This shell closes the underside of a small drone. In mm: x sideways, y tailward from the middle, z from the ground.
- Meets the frame at z 24, 40 wide, back to y 46.4; from y -37 to -50.3 its cheeks meet a cover at z 25.4, and between them a grille 27.8 wide stands on it at z 24. Screws 1.4 x 6 at (±16.7,-34) and (±16.7,24), driven from below. Frame bosses, 3 across, hang to z 23 at all four; the front screws bite above z 25.
- Battery: 28 wide, y -27.5 to 46, underside z 13, slides in from the tail and needs air. Its sprung arms lie at x ±17.3, z 18.7 to 23.5; their 0.8 barbs face tailward at y 42.2. In a hard landing it pushes with 5.5 N.
- Front camera: 8 x 8 holder; its ring has a 5.6 spigot at (0,-47.9), z 19.6, aimed 25° down.
- Floor camera: 6.5 square, 4 mm lens at (0,-34).
- A driver must reach a screw at (0,29).
- Motor leads, 0.7 thick, come in by pairs through both sides at y ±20, between z 22 and 24.
- Ground clearance at least 10.
- 100,000 a year.

The shell has many small features and carries little load, so ABS, injection moulded with 1 mm walls, does the job. Its underside is at z 12, which leaves 12 mm of clearance and a 1 mm floor under the battery.

The front screws need thread above z 25. Their heads therefore sit at z 22, at the top of deep bores in the posts, and a 6 mm screw reaches z 28 for 3 mm of bite. Shallow sockets in the post tops take the frame's bosses.

Rails 28.4 mm apart guide the battery to a stop at y -27.7. At the tail two posts stand at y 42.45, just behind the barbs, and hold the pack.

Two windows in the floor bare the battery to the air. The rear one, 18 x 34 mm, also lets the driver through to (0,29). Slots beside and ahead of the battery admit more air. The chin is cut square to the camera's axis, with a 5.7 mm hole for the spigot, and small cheeks keep both cameras straight.

CAD program (FreeCAD, mm):

```python
"""Belly shell."""

import math
import FreeCAD as App
import Part
from FreeCAD import Vector

WALL = 1.0
FINE = 0.6
SHUT = 3.5
PLAY = 0.1
SCREW_HEAD = 2.7
CLEAR = 1.7
BOSS = 3.0
CORNERS = {"front left": (1, -1), "rear right": (-1, 1), "front right": (-1, -1), "rear left": (1, 1)}  # signs of x and y, for the notches that pass the motor leads
BELLY_Z = 12.0
SEAM = 24.0
SIDE, FRONT, TAIL, NOSE = 20.0, -37.0, 46.4, -50.3
CHEEK_Z = 25.4  # where the top shell's cheeks meet the belly
BELLY_RINGS = [[(14.3, -50.2, CHEEK_Z), (18.5, -44.4, CHEEK_Z), (SIDE + 0.1, -38.2, CHEEK_Z), (SIDE + 0.1, 43, CHEEK_Z), (17.4, TAIL, CHEEK_Z)],
               [(13.8, -49.4, 22.6), (18, -43.9, 22.6), (19.9, -38, 22.6), (19.9, 42.9, 22.6), (17.2, 46.3, 22.6)],
               [(12.5, -38.9, BELLY_Z), (16, -38.4, BELLY_Z), (19.1, -37.4, BELLY_Z), (19.1, 42.1, BELLY_Z), (16.4, 45.6, BELLY_Z)]]
FLOOR = BELLY_Z + WALL
LEAD_NOTCH = (17.3, 21.6, 21.6)  # in the belly's rim: from y, to y, down to z
NOSE_SCREWS, TAIL_SCREWS = ([(s * 16.7, y) for s in (1, -1)] for y in (-34, 24))  # the front pair pass the frame and hold the top shell too
BELLY_SCREWS = NOSE_SCREWS + TAIL_SCREWS
TOWER_D = 5.2
SOCKET_H = 1.0
BELLY_WINDOWS = [(-9, 9, -21, -4), (-9, 9, 4, 38)]  # they bare the battery to the air, and the top shell's screw to the driver
SIDE_VENTS = (16.5, 1.4, 6.0, 8.0)
NOSE_VENTS = (9.2, 1.8, 6.5, 3.6)
GRILLE_PLAN = [(13.9, SEAM), (13.5, 30.3), (10.4, 33)]
LENS_Y, LENS_Z, LENS_TILT = -47.9, 19.6, 25
RING_SEAT = 5.7
CHIN_BUMPS = [(0, 5.2, 13.2, 4.6), (10.4, 2.4, 14.2, 1.6), (-10.4, 2.4, 14.2, 1.6)]  # x, half width, bottom, corner radius
BUMP_SETBACK = 1.1  # of the outer two behind the lens face
CAMERA, CAMERA_CHEEKS = 8.0, (-41.5, -37.5, 21.5)  # the sensor holder, and the ribs that keep it level: from y, to y, top
FLOW_Y = -34.0
FLOW_SIZE = 6.5
FLOW_LENS = 4.0
PACK_HALF = 14.0
PACK_FRONT = -27.5
PACK_BACK = 46.0
PACK_SEAM = 18.7
BAY_PLAY = 0.2
BAY_END = 0.2
RAIL_H = 2.5
LATCH_CATCH = 42.2
LATCH_OUT = 17.3  # the arms lie against the belly's posts, so that the barbs catch with all their depth
LENS = App.Placement(Vector(0, LENS_Y, LENS_Z), App.Rotation(Vector(1, 0, 0), 90 + LENS_TILT))  # z points out of the lens


def lean(height, angle):
    return abs(height) * math.tan(math.radians(angle))


def rect(x0, x1, y0, y1):
    return [(x0, y0), (x1, y0), (x1, y1), (x0, y1)]


def both_sides(half):
    """A whole outline from its +x half."""
    return [*half, *((-p[0], *p[1:]) for p in reversed(half))]


def inset(outline, by):
    """An anticlockwise outline with its edges moved inward. Heights stay."""
    lines = []
    for p, q in zip(outline, outline[1:] + outline[:1]):
        n = Vector(p[1] - q[1], q[0] - p[0], 0).normalize()
        lines.append((n.x, n.y, n.x * p[0] + n.y * p[1] + by))
    return [((c * e - b * f) / (a * e - b * d), (a * f - c * d) / (a * e - b * d), *p[2:])
            for p, (a, b, c), (d, e, f) in zip(outline, lines[-1:] + lines, lines)]


def facet(*points):
    """A flat face with these corners."""
    return Part.Face(Part.makePolygon([*points, points[0]]))


def block(outline, z0, z1, angle):
    """The outline at z0, drawn to z1 with that draft; a negative draft widens it."""
    start = [Vector(x, y, z0) for x, y in outline]
    end = [Vector(x, y, z1) for x, y in inset(outline, lean(z1 - z0, angle))]
    sides = [facet(start[i - 1], start[i], end[i], end[i - 1]) for i in range(len(start))]
    return Part.Solid(Part.Shell([*sides, facet(*start), facet(*end)]))


def peg(d, z0, z1, angle):
    """A round boss or core pin of diameter d at z0."""
    (low, r0), (high, r1) = sorted([(z0, d / 2), (z1, d / 2 - lean(z1 - z0, angle))])
    if not angle:
        return Part.makeCylinder(r0, high - low, Vector(0, 0, low))
    return Part.makeCone(r0, r1, high - low, Vector(0, 0, low))


def skin(rings):
    """Facets between closed rings of points, whose first and last three points lie on the arcs of the cheeks."""
    sides = []
    for ring in rings:
        r = [Vector(*p) for p in ring]
        curves = [Part.Arc(*r[:3]), *(Part.LineSegment(p, q) for p, q in zip(r[2:-3], r[3:-2])),
                  Part.Arc(*r[-3:]), Part.LineSegment(r[-1], r[0])]
        sides.append([c.toShape() for c in curves])
    facets = []
    for lower, upper in zip(sides, sides[1:]):
        for a, b in zip(lower, upper):
            p, q, r, s = (v.Point for e in (a, b) for v in e.Vertexes)
            flat = isinstance(a.Curve, Part.Line) and abs((q - p).cross(r - p).dot(s - p)) < 1e-6
            facets.append(facet(p, q, s, r) if flat else Part.makeRuledSurface(a, b))
    ends = [Part.Face(Part.Wire(sides[0])), Part.Face(Part.Wire(sides[-1]))]
    return Part.Solid(Part.Shell([*facets, *ends]))


def tub(wall=0.0):
    """The belly with its faceted chin, lens pod and two small bumps; with a wall, the room in it."""
    rings = [[(x, y, z + rise * wall) for x, y, z in inset(both_sides(ring), wall)] for ring, rise in zip(BELLY_RINGS, (0.4, 0.4, 1))]
    bumps = []
    for x, half, bottom, radius in CHIN_BUMPS:
        profile = both_sides([(half - wall - 0.2, bottom + wall), (half - wall, SEAM - 0.9 * (not wall))])
        bump = facet(*(Vector(x + u, FRONT, z) for u, z in profile)).extrude(Vector(0, NOSE - FRONT - 1, 0))
        bump = bump.makeFillet(radius - wall, [e for e in bump.Edges
                                               if e.BoundBox.YLength > 1 and e.CenterOfMass.z < bottom + wall + 0.01])
        front = Part.makeBox(60, 60, 30, Vector(-30, -30, -wall - BUMP_SETBACK * bool(x)))
        bumps.append(bump.cut(front.transformed(LENS.toMatrix())))
    return skin(rings).fuse(bumps)


def belly_notches():
    """All above the seam but the cheeks, the battery's way in at the tail, and the ways of the motor leads."""
    bay = block(rect(-PACK_HALF - BAY_PLAY, PACK_HALF + BAY_PLAY, PACK_BACK - 2, TAIL + 3), FLOOR, SEAM + 1, -SHUT)
    y0, y1, z = LEAD_NOTCH
    rim = block(both_sides([(GRILLE_PLAN[0][0] + PLAY, -70), (GRILLE_PLAN[0][0] + PLAY, FRONT - 0.2), (50, FRONT - 0.2), (50, 70)]), SEAM, CHEEK_Z + 2, -SHUT)
    return [rim, bay, *(block(rect(*sorted((sx * (SIDE - 2), sx * (SIDE + 2))), *sorted((sy * y0, sy * y1))), z, SEAM + 1, -SHUT) for sx, sy in CORNERS.values())]


def latch_way():
    """The upper part of the battery's way in, which is as wide as its latch arms. The battery goes in one way up only."""
    return block(rect(-LATCH_OUT, LATCH_OUT, LATCH_CATCH - 1, TAIL + 3), PACK_SEAM - 0.4, SEAM + 1, -2.5)


def counterbores():
    return [peg(SCREW_HEAD + 0.3, SEAM - SOCKET_H - WALL, BELLY_Z - 1, -FINE).translated(Vector(x, y, 0)) for x, y in BELLY_SCREWS]


def slot(x, y, length, width):
    """A cutter through the floor for a vent that runs along y."""
    r = width / 2
    h = length / 2 - r
    a, b, c, d = (Vector(x + u, y + v, BELLY_Z) for u, v in ((r, -h), (r, h), (-r, h), (-r, -h)))
    wire = Part.Wire([Part.LineSegment(a, b).toShape(), Part.Arc(b, Vector(x, y + h + r, BELLY_Z), c).toShape(),
                      Part.LineSegment(c, d).toShape(), Part.Arc(d, Vector(x, y - h - r, BELLY_Z), a).toShape()])
    return Part.Face(wire).extrude(Vector(0, 0, WALL))


bay, stop, flow, camera = PACK_HALF + BAY_PLAY, PACK_FRONT - BAY_END, FLOW_SIZE / 2 + PLAY, CAMERA / 2 + 1.5 * PLAY
fittings = []
for x, y in BELLY_SCREWS:
    tower = peg(TOWER_D - 0.4, SEAM, BELLY_Z, -FINE)
    if x < 0:  # the cone's seam belongs inside the rib to the wall
        tower = tower.rotated(Vector(0, 0, 0), Vector(0, 0, 1), 180)
    fittings.append(tower.translated(Vector(x, y, 0)))
    fittings.append(block(rect(*sorted((x, math.copysign(SIDE, x))), y - 1.9, y + 1.9), SEAM, BELLY_Z, -FINE))
for s in (1, -1):  # battery rails, the posts that its barbs catch on, and the cheeks of both cameras
    fittings.append(block(rect(*sorted((s * bay, s * (bay + 0.9))), PACK_FRONT + 1, TAIL), FLOOR + RAIL_H, BELLY_Z, 0))
    fittings.append(block(rect(*sorted((s * LATCH_OUT, s * SIDE)), LATCH_CATCH + BAY_END + 0.05, TAIL), SEAM, BELLY_Z, -FINE))
    fittings.append(block(rect(*sorted((s * camera, s * (camera + WALL))), *CAMERA_CHEEKS[:2]), CAMERA_CHEEKS[2], BELLY_Z, -FINE))
    fittings.append(block(rect(*sorted((s * flow, s * (flow + 0.9))), FLOW_Y - 2, FLOW_Y + 2), FLOOR + 2, BELLY_Z, 0))
fittings.append(block(rect(-10, 10, stop - WALL, stop), FLOOR + RAIL_H, BELLY_Z, 0))  # the battery's stop
fittings = fittings[0].multiFuse(fittings[1:]).common(tub(WALL / 2))

belly = tub().cut([tub(WALL), *belly_notches()])
belly = belly.fuse(fittings)
belly = belly.cut([latch_way(), *counterbores()])
for x, y in BELLY_SCREWS:
    belly = belly.cut([p.translated(Vector(x, y, 0)) for p in (peg(BOSS + 2 * PLAY, SEAM - SOCKET_H, SEAM, -8), peg(CLEAR, BELLY_Z, SEAM, 0))])

x, width, length, pitch = SIDE_VENTS
openings = [slot(s * x, i * pitch, length, width) for s in (1, -1) for i in range(-2, 3)]
x, width, length, pitch = NOSE_VENTS
openings += [slot(s * x + t * pitch / 2, FLOW_Y + 1, length, width) for s in (1, -1) for t in (1, -1)]
for x0, x1, y0, y1 in BELLY_WINDOWS:
    window = Part.makeBox(x1 - x0, y1 - y0, WALL, Vector(x0, y0, BELLY_Z))
    openings.append(window.makeFillet(2, [e for e in window.Edges if e.BoundBox.ZLength > WALL / 2]))
openings.append(Part.makeCylinder(FLOW_LENS / 2 + PLAY, WALL, Vector(0, FLOW_Y, BELLY_Z)))
belly = belly.cut(openings)

seat = Part.makeCylinder(RING_SEAT / 2, 2 * (WALL + 0.2), Vector(0, 0, -WALL - 0.2))
belly = belly.cut(seat.transformed(LENS.toMatrix()))

result = belly.removeSplitter()
Part.show(result)
```
